Background: the removable back of a display hand's palm, hiding the screws that hold the fingers. Millimetres; x toward the little finger, y to the back, z up from the wrist joint's centre.

- Front shell: parting runs through (y, z) = (0, 0), (−13.3, 48), (−33.8, 130). Side edges at z = 0, 10 … 100: x = −24/24, −27/36, −28.5/46, −29/53.5, −28.5/58.5, −27/62, −24.5/64.5, −22/66.5, −18.5/68, −15/69, −11.5/70.
- Its bosses end at y = −0.25z − 1.5. Holes of 4.2 at (x, z) = (26, 41), (24, 24); pilots for 3 × 10 screws, heads 5.3, at (10, 47), (41, 39).
- Knuckle plate: seam 7.6 below (0, −23, 83), tilted 35° about x, then 11° about y, 4° about z.
- Wrist: 48 across, socket 30.4 × 6 deep. Both shells enclose two M3 nuts, 5.5 × 2.4, at x ±10, z −2.3. Screws from below hold the wrist on these; they are reached with the hand off its stand, whose nut takes a 10 mm spanner.
- Bright metal look; 5,000 yearly.

The cover must look like metal, locate on the front shell and come off with a screwdriver. I mould it in ABS and plate it. The wall is 2.5 mm, and the outside has 2° of draft, and 0.75° on its undersides, so that it leaves the mould straight back.

Two tapered pegs, 4 mm at the root, enter the front shell's holes by 4 mm and fix the position. The two screws lie in wells of 6 mm bore, which pass their 5.3 mm heads. Each well has a 2.5 mm floor, so 7.5 mm of the screw is left to bite in the boss. The wells end on those bosses, so the screws clamp post to post and do not bend the skin.

Below the wrist line the shell forms half of a 30 mm spigot. Half-cages inside it close on the two nuts and keep them from turning; a channel behind each nut avoids a thick lump. The spigot sits 6 mm deep in the wrist's socket, with 0.2 mm of play all round, so the cover cannot slide back while the wrist is on. A screwdriver alone therefore does not free it: a spanner first loosens the hand from its stand, then the two wrist screws come out from below and the wrist comes off, and only then the cover. For a screwdriver to be enough, the stand's nut must become an M6 wing nut, tightened by hand, and the thread at the top of the stand's rod must run 8 mm further down to take it. Shallow ridges on the back suggest the knuckles.

The part in build123d (millimetres):

```python
"""Palm back."""

import functools
import math
from bisect import bisect
from collections import namedtuple
from itertools import accumulate
from build123d import *

WALL, DRAFT = 2.5, 0.75  # mouldings in general
SPIGOT_D = 30
SPIGOT_H = 6
WRIST_SCREW_X = 10
M3_CLEAR = 3.4
Row = namedtuple("Row", "z left right front back front_n back_n mound hollow ridge fold")
PALM_ROWS = [
    Row(0, -24, 24, 24, 24, 2.0, 2.0, 0, 0, 0, 0),
    Row(10, -27, 36, 25, 22.5, 2.4, 2.1, 2.5, 0.5, 0, 0),
    Row(20, -28.5, 46, 23.5, 21.5, 2.8, 2.2, 7.5, 2, 0, 0),
    Row(30, -29, 53.5, 20.5, 20.5, 3.1, 2.3, 9, 3, 0, 0),
    Row(40, -28.5, 58.5, 17.5, 20, 3.3, 2.3, 4.5, 3.5, 0, 0.8),
    Row(50, -27, 62, 15, 19.5, 3.5, 2.3, 1, 3.5, 0.1, 2),
    Row(60, -24.5, 64.5, 14, 18.5, 3.7, 2.3, 0, 3.5, 0.3, 2),
    Row(70, -22, 66.5, 13.5, 17.5, 3.8, 2.3, 0, 3.5, 0.6, 1),
    Row(80, -18.5, 68, 13, 16.5, 3.8, 2.3, 0, 3.5, 0.9, 0),
    Row(90, -15, 69, 13, 15.5, 3.8, 2.3, 0, 3.5, 1, 0),
    Row(100, -11.5, 70, 13, 14.5, 3.8, 2.3, 0, 3.5, 1, 0),
]
PALM_LEAN = 0.25  # the palm's widest line runs forward by this for each millimetre up
PARTING_AHEAD, PARTING_KINK = 1.3, 48  # from this height on the shells part ahead of that line, so that a driver reaches the screws of the two outer fingers
PALM_DRAFT, PALM_OVERRUN, PALM_SEAM = 2, 1.5, 0.2
MOUND_X, MOUND_WIDTH = -13, 14
FOLD_IN, FOLD_WIDTH = 7, 4.5  # from the palm's edge
RIDGE_X, RIDGE_PITCH = 33, 21
PEGS = {(26, 41): 11.3, (24, 24): 17}  # x and z, and the depth to which the boss is cored
PEG_D, PEG_L, PEG_PLAY, BOSS_D, BOSS_SINK = 4, 4, 0.2, 7, 1.5
COVER_SCREWS = {(10, 47): 9.8, (41, 39): 12.2}  # the back shell is a cover that unscrews; x, z and depth as for the pegs
COVER_PILOT = 2.4
WELL_D, WELL_WALL, WELL_FLOOR = 6, 1.5, 2.5  # the well that each of its screws lies in
WELL_OVERRUN = 0.3  # the screw's hole runs on through the slant that the shells' parting gives the well's end
NUT_AF, NUT_T, NUT_PLAY = 5.5, 2.4, 0.2  # ISO 4032 M3
CAGE_WALL, CAGE_OVER, CAGE_CORE_W = 1.4, 2, 4  # the shells shut on the wrist nuts
NUT_Z = WALL - SPIGOT_H
KNUCKLES = Pos(0, -23, 83) * Rot(0, 0, 4) * Rot(0, 11, 0) * Rot(35, 0, 0)
PLATE_SEAM = -7.6
PLATE_SCREWS = [(4.8, 2.5), (25.7, 2.5), (46.5, 2.5)]  # between the fingers; they draw the plate down onto three brackets of the front shell
PLATE_BOSS_D = 6.5
SHELF_Z, SHELF_T, SHELF_REACH = -12.5, 3.5, 4  # the end of a bracket, which its screw passes through
BRACKET_W = 9
GUSSET_T = 1.3
GUSSET_SLOPE = 20
CORE_DRAFT = 0.6
THUMB_SEAT = Pos(-10.5, -25.5, 32.5) * Rot(0, 0, -26) * Rot(46, 0, 0) * Rot(0, 0, 35)  # z along the root, x toward the pocket's corner
POCKET_R, POCKET_CORNER, POCKET_FILLET, SEAT_T = 12.2, 17, 1.5, 4
POCKET_FLARE = (0.06, 0.13)  # of its walls, which open toward the shell's draw
SEAT_BORE = 12
SEAT_CHAMFER = 0.4
STOP_R = 8.6
STOP_W = 4.5
STOP_H = 1.8
STOP_TAPER = 3
STOP_AT = 90
ON_BASE = (Align.CENTER, Align.CENTER, Align.MIN)


def tan(degrees):
    return math.tan(math.radians(degrees))


def drafted_box(plane, width, height, depth, draft, corner=0.0):
    """A block that stands on the plane and narrows by the draft; a negative draft widens it."""
    with BuildPart() as block:
        for rise in (0, depth):
            with BuildSketch(plane.offset(rise)) as section:
                Rectangle(width - 2 * rise * tan(draft), height - 2 * rise * tan(draft))
                if corner:
                    fillet(section.vertices(), corner)
        loft()
    return block.part


def turned(points, plane=Plane.XY):
    """The solid that an outline of (radius, height) sweeps round the plane's normal."""
    with BuildPart() as solid:
        with BuildSketch(Plane.XZ):
            Polygon(*points, align=None)
        revolve(axis=Axis.Z)
    return solid.part.moved(plane.location)


def cone(plane, d, depth, draft):
    return turned([(0, 0), (d / 2, 0), (d / 2 - depth * tan(draft), depth), (0, depth)], plane)


def facing(x, y, z, normal):
    return Plane((x, y, z), x_dir=(0, 1, 0) if normal[0] else (1, 0, 0), z_dir=normal)


def stop_flank(side, turn, near=STOP_R):
    """Two points on one flank of the swivel's stop block, inner and outer, when it lies at that turn."""
    return [Vector(r, side * (STOP_W / 2 + (r - STOP_R) * tan(STOP_TAPER))).rotate(Axis.Z, turn) for r in (near, POCKET_R + 2)]


def half_section(row, side):
    """One shell's outline at a row, closed by a line a little beyond the parting."""
    depth, power = (row.front, row.front_n) if side < 0 else (row.back, row.back_n)
    middle, half, start = (row.left + row.right) / 2, (row.right - row.left) / 2, -PALM_LEAN * row.z - side * PALM_OVERRUN
    fine, count = [], 28
    for k in range(601):
        turn = k * math.pi / 600
        across, rise = math.copysign(abs(math.cos(turn)) ** (2 / power), math.cos(turn)), (math.sin(turn) ** (2 / power) if 0 < k < 600 else 0)
        x = middle + (half - rise * depth * tan(PALM_DRAFT)) * across
        if side < 0:
            swell = row.mound * math.exp(-(((x - MOUND_X) / MOUND_WIDTH) ** 2)) - row.hollow * (1 - across**2) ** 2
            swell -= row.fold * math.exp(-(((x - row.left - FOLD_IN) / FOLD_WIDTH) ** 2))
        else:
            swell = row.ridge * math.cos(2 * math.pi * (x - RIDGE_X) / RIDGE_PITCH) * rise**2
        fine.append(Vector(x, start + side * rise * (depth + PALM_OVERRUN + swell), row.z))
    run = [0, *accumulate((b - a).length for a, b in zip(fine, fine[1:]))]
    spots = [(bisect(run, s := run[-1] * k / count) - 1, s) for k in range(1, count)]
    points = [fine[0], *(fine[i] + (fine[i + 1] - fine[i]) * ((s - run[i]) / (run[i + 1] - run[i])) for i, s in spots), fine[-1]]
    ways = [Vector(-tan(PALM_DRAFT), way * side, 0).normalized() * (run[-1] / count) for way in (1, -1)]
    return Face(Wire([Edge.make_spline(points, ways, parameters=list(range(count + 1)), scale=False), Edge.make_line(points[-1], points[0])]))


def inner_rows():
    """The rows of the room: less the wall, which counts for more where the skin slopes."""
    rows = []
    for k, row in enumerate(PALM_ROWS):
        a, b = PALM_ROWS[max(k - 1, 0)], PALM_ROWS[min(k + 1, len(PALM_ROWS) - 1)]

        def wall(change, lean=0.0):
            return WALL * math.hypot(1, change / (b.z - a.z) + lean)

        rows.append(row._replace(left=row.left + wall(b.left - a.left), right=row.right - wall(b.right - a.right),
                                 front=row.front - wall(b.front + b.mound - a.front - a.mound, PALM_LEAN), back=row.back - wall(b.back - a.back, -PALM_LEAN)))
    return rows


def seam_plane():
    return Plane(KNUCKLES).offset(PLATE_SEAM)


def floor_plane(z, side):
    """A floor of a shell, which rises from the parting by the draft."""
    return Plane((0, 0, z), x_dir=(1, 0, 0), z_dir=(0, -side * tan(DRAFT), 1))


def shell_side(side, reach=130):
    """All that lies on one side of the shells' parting."""
    with BuildPart() as region:
        with BuildSketch(Plane.YZ):
            Polygon((0, -reach), (0, 0), *((-PALM_LEAN * z - PARTING_AHEAD, z) for z in (PARTING_KINK, reach)), (side * reach, reach), (side * reach, -reach), align=None)
        extrude(amount=reach, both=True)
    return region.part


@functools.cache
def palm_skin(side, inner=False):
    with BuildPart() as skin:
        loft([half_section(row, side) for row in (inner_rows() if inner else PALM_ROWS)])
        split(bisect_by=seam_plane(), keep=Keep.BOTTOM)
        split(bisect_by=floor_plane(PALM_SEAM + WALL * inner, side), keep=Keep.TOP)
    return skin.part


def spigot(side, wall=0.0):
    with BuildPart() as part:
        with Locations((0, 0, -SPIGOT_H - 1)):
            Cylinder(SPIGOT_D / 2 - wall, SPIGOT_H + 2 + 2 * wall, rotation=(0, 0, -90 * side), align=ON_BASE)
        split(bisect_by=floor_plane(wall - SPIGOT_H, side), keep=Keep.TOP)
    return part.part


@functools.cache
def palm_outside(side):
    with BuildPart() as part:
        add(palm_skin(side))
        add(spigot(side))
    return part.part


def pocket_outline(rise, wall):
    """Round where the thumb's collar turns, drawn out to a corner toward the middle of the palm.
    As it rises it spreads, so as to clear both the thumb and the shell's draw."""
    draw = Plane(THUMB_SEAT).to_local_coords(THUMB_SEAT.position + Vector(0, -1, 0))
    lean = Vector(draw.X, draw.Y) / draw.Z / 2
    along, across = lean.normalized(), Vector(0, 0, 1).cross(lean.normalized())
    long, short = lean.length + POCKET_FLARE[0], POCKET_FLARE[1]
    corner = POCKET_CORNER - POCKET_FILLET
    flank = math.degrees(math.acos((POCKET_R - POCKET_FILLET) / corner))

    def rim(x, r, start, sweep, count):
        points = []
        for k in range(count + 1):
            out = Vector(1, 0).rotate(Axis.Z, start + sweep * k / count)
            a, b = long * out.dot(along), short * out.dot(across)
            points.append(Vector(x, 0) + out * (r + wall) + (lean + (along * long * a + across * short * b) / math.hypot(a, b)) * rise)
        return Edge.make_spline(points, parameters=list(range(count + 1)))

    round_part, corner_part = rim(0, POCKET_R, flank, 360 - 2 * flank, 66), rim(corner, POCKET_FILLET, -flank, 2 * flank, 22)
    return Face(Wire([round_part, Edge.make_line(round_part @ 1, corner_part @ 0), corner_part, Edge.make_line(corner_part @ 1, round_part @ 0)]))


@functools.cache
def thumb_pocket(wall=0.0, height=34):
    """The pocket that the thumb stands in, with the stop block left standing; with a wall, the plastic behind it."""
    floor = -SEAT_T if wall else 0
    with BuildPart() as room:
        loft([pocket_outline(rise, wall).moved(Pos(0, 0, floor + rise)) for rise in (0, height)], ruled=True)
        if not wall:
            with BuildSketch():
                Polygon(*stop_flank(-1, STOP_AT), *stop_flank(1, STOP_AT)[::-1], align=None)
            extrude(amount=STOP_H, dir=(0, 0, 1), mode=Mode.SUBTRACT)
    return room.part.moved(THUMB_SEAT)


def seat_bore():
    """Drilled through the pocket's floor for the journal, and countersunk."""
    r = SEAT_BORE / 2
    return turned([(0, -SEAT_T - 0.1), (r, -SEAT_T - 0.1), (r, -SEAT_CHAMFER), (r + SEAT_CHAMFER + 0.1, 0.1), (0, 0.1)], Plane(THUMB_SEAT))


def peg_plane(x, z, way):
    return facing(x, -PALM_LEAN * z, z, (0, way, 0))


def cage_core(mouth, side):
    """A channel behind a wrist nut, which cores its cage out to the spigot's wall."""
    with BuildPart() as room:
        add(drafted_box(mouth.offset(CAGE_OVER), CAGE_CORE_W, NUT_T, SPIGOT_D / 2, CORE_DRAFT))
        add(spigot(side, WALL + NUT_PLAY), mode=Mode.INTERSECT)
    return room.part


def shell_draw():
    """The way that the shells part, in the knuckle plate's frame."""
    return Plane(KNUCKLES).to_local_coords(KNUCKLES.position + Vector(0, 1, 0))


def shelves():
    """The place of each bracket in the knuckle plate's frame: on top of its shelf, with z along the screw and the shell's draw in the yz plane."""
    draw = shell_draw()
    return [Plane((x, y, SHELF_Z), x_dir=(draw.Y, -draw.X, 0), z_dir=(0, 0, 1)).location for x, y in PLATE_SCREWS]


def draw_slope():
    return math.degrees(math.asin(-shell_draw().Z))


def bracket_slab(outline, width, draft, reach=40):
    """A slab of that (y, z) outline, whose sides have draft along the shell's draw."""
    with BuildPart() as slab:
        with BuildSketch(Plane.YZ):
            Polygon(*outline, align=None)
        extrude(amount=width, both=True)
        add(drafted_box(Plane.XZ.rotated((-draw_slope(), 0, 0)).offset(-2 * SHELF_REACH), width, 2 * reach, reach, draft), mode=Mode.INTERSECT)
    return slab.part


def ramp(z, rise):
    """From the front of a shelf at height z, up toward the rim and a little flatter than the draw."""
    foot = -PLATE_BOSS_D / 2
    return [(foot, z), (foot - rise / tan(draw_slope() - 2 * DRAFT), z + rise)]


@functools.cache
def bracket(reach=28):
    """A shelf on two gussets and a roof, reaching in from the front shell's rim. Its front end is lost in the wall."""
    rim, foot = PLATE_SEAM - SHELF_Z, -SHELF_T - (reach + SHELF_REACH) * tan(GUSSET_SLOPE)
    with BuildPart() as part:
        add(bracket_slab([(SHELF_REACH, 0), *ramp(0, rim + 1), (-reach, rim + 1), (-reach, foot), (SHELF_REACH, -SHELF_T)], BRACKET_W, -CORE_DRAFT))
        channel = [(SHELF_REACH + 1, -SHELF_T), *ramp(-SHELF_T, SHELF_T + rim - WALL), (-reach, rim - WALL), (-reach, foot - 1), (SHELF_REACH + 1, foot - 1)]
        add(bracket_slab(channel, BRACKET_W - 2 * GUSSET_T, CORE_DRAFT), mode=Mode.SUBTRACT)
    return part.part


def bracket_ends():
    """The part of each bracket that stands out past the parting."""
    inside = Plane((0, -PARTING_AHEAD - PALM_OVERRUN, 0), x_dir=(1, 0, 0), z_dir=(0, 1, PALM_LEAN))
    return [split(bracket().moved(KNUCKLES * shelf), inside, Keep.TOP, mode=Mode.PRIVATE) for shelf in shelves()]


@functools.cache
def palm_room(side):
    """The inside of a shell, with its bosses, brackets and nut cages left standing."""
    cage_w, cage_h = NUT_AF + NUT_PLAY + 2 * CAGE_WALL, NUT_T + NUT_PLAY + 2 * CAGE_WALL
    with BuildPart() as room:
        add(palm_skin(side, True))
        add(spigot(side, WALL))
        for x in (-WRIST_SCREW_X, WRIST_SCREW_X):
            mouth = facing(x, -CAGE_OVER * side, NUT_Z + (NUT_T + NUT_PLAY) / 2, (0, side, 0))
            add(drafted_box(mouth, cage_w, cage_h, SPIGOT_D / 2, -DRAFT), mode=Mode.SUBTRACT)
            add(cage_core(mouth, side))
            with BuildSketch(Plane.XY.offset(NUT_Z)):
                with Locations((x, 0)):
                    RegularPolygon((NUT_AF + NUT_PLAY) / 2, 6, major_radius=False, rotation=30)
            extrude(amount=NUT_T + NUT_PLAY)
            with Locations((x, 0, -SPIGOT_H - 0.5)):
                Cylinder(M3_CLEAR / 2, SPIGOT_H + WALL, rotation=(0, 0, -90 * side), align=ON_BASE)
        if side < 0:
            for bosses, hole in ((PEGS, PEG_D + PEG_PLAY), (COVER_SCREWS, COVER_PILOT + 0.1)):
                for (x, z), depth in bosses.items():
                    add(cone(peg_plane(x, z, -1).offset(BOSS_SINK), BOSS_D, 30, -DRAFT), mode=Mode.SUBTRACT)
                    add(cone(peg_plane(x, z, -1), hole, depth, CORE_DRAFT))
            add(thumb_pocket(WALL), mode=Mode.SUBTRACT)
            add([bracket().moved(KNUCKLES * shelf) for shelf in shelves()], mode=Mode.SUBTRACT)
        else:
            for posts, d in ((PEGS, PEG_D), (COVER_SCREWS, WELL_D + 2 * WELL_WALL)):
                for x, z in posts:
                    add(cone(peg_plane(x, z, 1).offset(-3), d - 6 * tan(CORE_DRAFT), 33, -CORE_DRAFT), mode=Mode.SUBTRACT)
    return room.part


def peg(x, z):
    """The end of a post of the back shell, which enters a boss of the front one."""
    length, tip_r = PEG_L + BOSS_SINK, PEG_D / 2 - (PEG_L + BOSS_SINK) * tan(CORE_DRAFT)
    return turned([(0, -1), (PEG_D / 2 + tan(CORE_DRAFT), -1), (tip_r + 0.5 * tan(CORE_DRAFT), length - 0.5), (tip_r - 0.4, length), (0, length)], peg_plane(x, z, -1))


def well_end(x, z):
    """The end of a screw's well, which bears on a boss of the front shell."""
    return cone(peg_plane(x, z, -1).offset(-2), WELL_D + 2 * WELL_WALL + 4 * tan(CORE_DRAFT), 2 + BOSS_SINK, CORE_DRAFT)


def well_room(x, z, reach=30):
    r, clear = WELL_D / 2, M3_CLEAR / 2
    return turned([(0, -WELL_OVERRUN), (clear, -WELL_OVERRUN), (clear, WELL_FLOOR), (r, WELL_FLOOR), (r + reach * tan(DRAFT), reach), (0, reach)], peg_plane(x, z, 1).offset(-BOSS_SINK))


side = 1

with BuildPart() as part:
    add(palm_outside(side))
    add(shell_side(side), mode=Mode.INTERSECT)
    add(palm_room(side), mode=Mode.SUBTRACT)
    if side < 0:
        add(thumb_pocket(), mode=Mode.SUBTRACT)
        add(seat_bore(), mode=Mode.SUBTRACT)
        add(bracket_ends())
        add([cone(Plane(KNUCKLES * shelf).offset(-SHELF_T), M3_CLEAR, SHELF_T, 0) for shelf in shelves()], mode=Mode.SUBTRACT)
    else:
        add([peg(x, z) for x, z in PEGS])
        add([well_end(x, z) for x, z in COVER_SCREWS])
        add([well_room(x, z) for x, z in COVER_SCREWS], mode=Mode.SUBTRACT)

result = part.part
```
